Design the right side wall of a clear guard that swings up over a benchtop blood-tube machine; 300 are needed a year. Measure from the hinge axis, guard closed. It turns on a 7.8 mm bush. A bent 3 mm top panel is cemented to its inner face. That panel's outside runs level 13 above the axis to 45 ahead, slopes to 247.5 ahead and 36 below, then drops to the deck, 153 below, round an outside bend of 6. The housing's edge leans 10 degrees behind it, passing 14.4 behind the axis at hinge height and 12.6 ahead at deck level. From about 1 below the axis upward it is set back 2.2 further, and from 7 above it falls back more, to a top corner 20.4 behind the axis and 15 above. A switch tongue is cemented inside, 28 to 58 ahead and 127 below. Opened 111 degrees, the top edge lands on a stop 13 to 19.3 ahead of the axis with up to 720 N. The stop laps 1.6 of the wall's thickness and all of a 3 mm pad cemented inside it. Operators must see through.

The wall has to be clear, flat and easy to cement, so it is laser cut from 3 mm acrylic. It is annealed before gluing, because cement can craze edges left stressed by the laser.

The outline follows the outside of the top panel, so the panel's ends are covered and the joint is flush. The front upper corner has the panel's 6 mm radius. Around the hinge the edge is an arc of 13 mm about the axis, which keeps about 1 mm from the housing at every angle. Fully open, the straight top edge leans over the part of the housing that is set back, and passes the step there with about 0.5 mm and the top corner with about 0.6. Below the arc the rear edge leans 10 degrees, parallel to the housing.

The hinge hole is 8 mm, 0.2 over the bush. The top edge stays straight and level over the stop. There, wall and pad share 720 N on 6.3 x 4.6 mm, about 25 MPa, a quarter of what acrylic bears in compression. The lower edge is straight and rests on the deck.

The part in FreeCAD (millimetres):

```python
"""Hood right, lying flat: the origin is on the hinge axis at the outer face, x runs ahead, y up and z inward.

The constants count from the machine's own zero, where the hinge axis is at x = -26 and z = 191.
"""

from math import cos, radians, sin, tan

import FreeCAD as App
import Part
from FreeCAD import Vector


def polar(r, angle):
    return Vector(r * cos(radians(angle)), r * sin(radians(angle)), 0)


TOP = 206
DECK = 38
EDGE_LEAN = 10
EDGE_X = -43
ACRYLIC = 3
HINGE_D = 8
HINGE_X, HINGE_Z, EAR_R = -26, 191, 13
HOOD_X = 221.5
HOOD_Z = 155
RIDGE_X = 19


def edge_x(z):
    """The x of the housing's slanted edge at height z, both from the machine's zero."""
    return EDGE_X + (TOP - z) * tan(radians(EDGE_LEAN))


HINGE = Vector(HINGE_X, HINGE_Z, 0)

ear = HINGE + polar(EAR_R, 180 + EDGE_LEAN)
rear = Vector(edge_x(DECK) + 1, DECK, 0)
corner = Vector(HOOD_X, HOOD_Z, 0) - HINGE

rim = [
    Vector(HINGE_X, HINGE_Z + EAR_R, 0),
    Vector(RIDGE_X, HINGE_Z + EAR_R, 0),
    Vector(HOOD_X, HOOD_Z, 0),
    Vector(HOOD_X, DECK, 0),
]
points = [q - HINGE for q in (*rim, rear, ear)]
outline = Part.makePolygon(points)
ear_arc = Part.Arc(points[-1], polar(EAR_R, 135), points[0]).toShape()
hood = Part.Face(Part.Wire(outline.Edges + [ear_arc])).extrude(Vector(0, 0, ACRYLIC))

corner_mid = corner + Vector(0, 0, ACRYLIC / 2)
corner_edges = [e for e in hood.Edges if e.CenterOfMass.distanceToPoint(corner_mid) < 0.01]
hood = hood.makeFillet(2 * ACRYLIC, corner_edges)

result = hood.cut(Part.makeCylinder(HINGE_D / 2, ACRYLIC + 2, Vector(0, 0, -1)))
Part.show(result)
```
